The thumb's drive on a hand exoskeleton stands on a nylon wing that rests beside the patient's thumb. The wing needs cushioning underneath, at its rear and at its front. Datum: the wing's rear edge on the drive's centreline; mm forward.

- Free areas: 0 to 14, and 33.5 to 46.6. Behind the second lies a lead's passage, and ahead of it a screw.
- The front area is 17 mm wide, centred on the line.
- Between the two areas, cable tubes and a sensor lead hang up to 2.3 mm below the wing. They must stay off the skin.
- The pads are worn against the skin and replaced now and then. 60 pieces a year.

One size can serve both places. The shorter area is 13.1 mm long and the narrower one 17 mm wide, so a pad of 16 × 12 mm fits either, and the clinic keeps a single spare.

The thickness comes from what hangs between the pads. At 4 mm the foam holds the skin 1.7 mm clear of the lead before it compresses; a 2 mm pad would let the lead touch.

It is laser cut from self-adhesive foam sheet and simply stuck on. The corners are rounded to 3 mm, so that they don't lift when the thumb rubs past.

The model, in CadQuery:

```python
"""Wing pad, from the middle of its own rear edge: Y forward, z = 0 on the skin's side, the glued face on top.
On the wing that edge lies 1 mm ahead of the wing's rear edge for the rear pad, and 34 mm for the front one."""

import cadquery as cq

PAD_T = 4
PAD_R = 3
WING_PAD = (-8, 8, 0, 12)


def pad(left, right, rear, front, thickness=PAD_T):
    """Self-adhesive foam between a shell and the skin, from z = 0 up."""
    return (
        cq.Workplane("XY")
        .center((left + right) / 2, (rear + front) / 2)
        .rect(right - left, front - rear)
        .extrude(thickness)
        .edges("|Z")
        .fillet(PAD_R)
    )


result = pad(*WING_PAD)
```
